Ear tag pliers have to stay shut in a pocket. With the handles squeezed, the user pushes a button in the lever's cheek; it must then hold until the next squeeze, and pop out by itself.

Depths are from the cheek's outer face, along the button's axis.
- Lever: a well 6 mm across and 3.5 mm deep, then a 4.1 mm guide hole down to 5.9 mm.
- Coil spring in the well: 4.4 mm inside, 5.4 mm outside, 8.6 mm free; it pushes the button out with 4 to 8 N.
- Travel 2.5 mm, with a stop each way.
- Frame: a 4.6 mm hole starts at 10.3 mm. Its lip is 0.9 mm thick at the edge, with a space 5.5 mm across behind.
- Once the hand lets go, the handle spring drags the two holes apart sideways with about 130 N.
- Gloves, mud and disinfectant. Yearly need: 20,000.

The sideways pull of the handle spring can do the locking, so the button needs no catch of its own. Its 4 mm stem has a 3.2 mm neck near the end. Pushed in, the neck stands in the frame's lip; when the hand lets go, the hole moves over and the end of the stem hooks about 0.4 mm behind the lip. A squeeze centres it again, and the spring throws it out.

The neck is 1.2 mm long, against a lip of 0.9 mm. A second groove, 3.2 mm across, takes a standard E-clip, which stops the button at the outer end of its travel. The head stops it at the inner end.

The stem spans nearly 5 mm between guide hole and lip, so 130 N bends it to about 100 MPa, which 304 stainless bears. The head is 9.5 mm across and domed, for a gloved thumb. The shape is a headed pin with two shallow grooves, so it is cold headed, the grooves are rolled, and it is polished.

The part in CadQuery (millimetres):

```python
"""Lock button. z = 0 is the underside of its head."""

import math

import cadquery as cq

HALF = 10
GROOVE_PLAY = 0.05
BUTTON_D = 9.5
BUTTON_H = 3.5
BUTTON_RIM = 1
LOCK_STEM = 4
LOCK_L = 12.4
LOCK_PUSH = 2.5
LOCK_GUIDE = 2.4
LOCK_WELL = 3.5
LOCK_KNOB = 1
LOCK_NECK = 1.2
LOCK_CLIP_D = 3.2
LOCK_CLIP_T = 0.6
LOCK_SEAT = HALF - LOCK_WELL - LOCK_GUIDE
LOCK_GROOVES = [(LOCK_SEAT - HALF - LOCK_PUSH - LOCK_CLIP_T - GROOVE_PLAY, LOCK_CLIP_T + GROOVE_PLAY), (LOCK_KNOB - LOCK_L, LOCK_NECK)]


def ring(outside, bore, height):
    return cq.Workplane("XY").circle(outside / 2).circle(bore / 2).extrude(height)


stem, tip = LOCK_STEM, -LOCK_L
dome_h = BUTTON_H - BUTTON_RIM
dome_r = ((BUTTON_D / 2) ** 2 + dome_h**2) / (2 * dome_h)
dome_mid = (BUTTON_D / 4, BUTTON_H - dome_r + math.sqrt(dome_r**2 - (BUTTON_D / 4) ** 2))

part = (
    cq.Workplane("XZ")
    .moveTo(0, BUTTON_H)
    .lineTo(0, tip)
    .lineTo(stem / 2 - 0.3, tip)
    .lineTo(stem / 2, tip + 0.3)
    .lineTo(stem / 2, 0)
    .lineTo(BUTTON_D / 2, 0)
    .lineTo(BUTTON_D / 2, BUTTON_RIM)
    .threePointArc(dome_mid, (0, BUTTON_H))
    .close()
    .revolve(360, (0, 0, 0), (0, 1, 0))
)
for z, width in LOCK_GROOVES:
    part = part.cut(ring(BUTTON_D, LOCK_CLIP_D, width).translate((0, 0, z)))

result = part
```
